- This is the outer cheek of a rubber track's drive sprocket. It keeps the track's inner lugs from walking off the teeth.
- Datum: the outer face of the 35 mm tooth plate, on the shaft's axis.
- Track: its inner face runs at radius 130; its lugs reach in to radius 114.
- Hub: a 60 mm spigot that ends 8 mm outside the datum, where a circlip holds it.
- Clamping: six M8 screws on an 84 mm circle come from the inner side and end about 8.4 mm outside the datum.
- A fixed bearing plate stands 12.5 mm outside the datum.
- Side force from the lugs in a turn: about 1.2 kN, estimated.
- Runs in mud and grit.
- Yearly need: 120.

Between this disc and the fixed bearing plate only 4.5 mm remain, too little for M8 nuts. So the disc is itself the nut: 8 mm of S235, flush with the hub's end, with six tapped holes.

It is laser-cut flat, and the screw holes are drilled and tapped afterwards. The bore of 60.4 slides over the spigot. The 260 mm rim supports the track, and stays whole from radius 108 outward, so the lugs always meet a closed face.

Three windows lighten it and leave 34 mm spokes. If one spoke took the full side force, 1.2 kN x 64 mm would bend it to 212 MPa, just under the 235 MPa yield; normally several lugs share it. Each window also has a 30 mm tab that points inward from the rim.

CAD program (CadQuery, mm):

```python
"""Outer disc."""

import cadquery as cq

SPROCKET_R = 130
DISC_T = 8
WINDOW_AT, WINDOW_IN, WINDOW_OUT, SPOKE_W, TAB_W, TAB_R = 82, 58, 108, 34, 30, 86
HUB_D = 60
SPROCKET_PCD = 84


def windows(at, inner, outer, spoke, radius, tab):
    """Three windows between straight spokes, each with a tab (width, radius) from the rim."""
    low = (True, True, False)
    spokes = cq.Workplane("XY").polarArray(outer, 0, 360, 3).box(2 * outer, spoke, DISC_T, centered=low)
    tabs = cq.Workplane("XY").polarArray(outer, 60, 360, 3).box(2 * (outer - tab[1]), tab[0], DISC_T, centered=low)
    return (
        cq.Workplane("XY")
        .circle(outer)
        .circle(inner)
        .extrude(DISC_T)
        .cut(spokes)
        .cut(tabs)
        .edges("|Z")
        .fillet(radius)
        .rotate((0, 0, 0), (0, 0, 1), at + 60)
    )


screw_hole = 8

disc = (
    cq.Workplane("XY")
    .circle(SPROCKET_R)
    .circle(HUB_D / 2 + 0.2)
    .polarArray(SPROCKET_PCD / 2, 0, 360, 6)
    .circle(screw_hole / 2)
    .extrude(DISC_T)
    .cut(windows(WINDOW_AT, WINDOW_IN, WINDOW_OUT, SPOKE_W, 3, (TAB_W, TAB_R)))
)

result = disc
```
